Here is the job: keep a 110 g battery pack in its bay at the back of a small robot, and let a teacher change it without tools. Measure rearward from the pack's rear face and up from the bay's floor.

- Pack: 85 wide, 17 high, on 0.5 of film. Makes differ by up to 1.5 either way in depth, which moves its rear face.
- A foam pad, 42 x 9 and 3 thick, goes between you and the pack, centred 7.5 up. It works best squeezed to 2.2.
- Floor: runs 29 rearward and is 64 wide there. It has M3 threads 21.2 rearward, 22 either side of the middle, for thumb screws with 6 mm collars.
- A deck lies 20 above the floor.
- A knock of 20 g makes the pack press with 22 N.

Fingers must reach the pack's ends once you are off. Dry rooms, 2,000 a year.

The pack has to be held from behind and the threads are in the floor, so the door is an L: an upright against the foam and a foot under the thumb screws. It is laser-cut from 1.9 mm 5052-H32, bent once and anodised.

The upright stands 2.2 behind the pack, which gives the foam its squeeze. To follow packs of other depths, the foot has two slots, 3.4 wide with 3 mm of travel, and so moves 1.5 either way.

It is 60 wide, enough to back the whole pad and narrower than the 64 of floor. At 17 high it clears the deck above by 3 mm. The foot is 26 long and ends 0.8 short of the floor's edge in the middle position. A 20 g knock bends the upright with about 22 x 7.5 = 165 N mm, or 5 MPa, so the corner needs no gusset. Free corners are rounded to 3 mm for the hands that open it.

CAD program (build123d, mm):

```python
"""Battery door. The face toward the pack is x = 0; the slots let it follow the pack's depth."""

from build123d import *

SHEET = 1.9  # the stock gauge nearest 2 mm
M3_HOLE = 3.4
DOOR_W, DOOR_H, DOOR_FOOT, DOOR_SCREW, DOOR_TRAVEL = 60, 17, 26, (22, 19), 3


def bend(x, y0, y1, side, t=SHEET):
    """The quarter round, inside radius t, from a base on z = 0 up to a flange whose outer face is at x."""
    with BuildPart(mode=Mode.PRIVATE) as corner:
        with BuildSketch(Plane.XZ.offset(-y1)):
            with Locations((x - side * 2 * t, 2 * t)):
                Circle(2 * t)
                Circle(t, mode=Mode.SUBTRACT)
                Rectangle(2 * t, 2 * t, align=(Align.MIN if side > 0 else Align.MAX, Align.MAX), mode=Mode.INTERSECT)
        extrude(amount=y1 - y0)
    return corner.part


def tab(x, y0, y1, side, height):
    """A plain flange with its bend and rounded corners."""
    root = bend(x, y0, y1, side)
    with BuildPart(mode=Mode.PRIVATE) as flange:
        with BuildSketch(Plane.YZ.offset(x)) as face:
            with Locations(((y0 + y1) / 2, 2 * SHEET)):
                Rectangle(y1 - y0, height - 2 * SHEET, align=(Align.CENTER, Align.MIN))
            fillet(face.vertices().group_by(Axis.Y)[-1], 3)
        extrude(amount=-side * SHEET)
        add(root)
    return flange.part


upright = tab(0, -DOOR_W / 2, DOOR_W / 2, -1, DOOR_H)
with BuildPart() as door:
    with BuildSketch() as foot:
        with Locations((2 * SHEET, 0)):
            Rectangle(DOOR_FOOT - 2 * SHEET, DOOR_W, align=(Align.MIN, Align.CENTER))
        fillet(foot.vertices().group_by(Axis.X)[-1], 3)
        with Locations((DOOR_SCREW[1], 0)), GridLocations(0, 2 * DOOR_SCREW[0], 1, 2):
            SlotCenterToCenter(DOOR_TRAVEL, M3_HOLE, mode=Mode.SUBTRACT)
    extrude(amount=SHEET)
    add(upright)

result = door.part
```
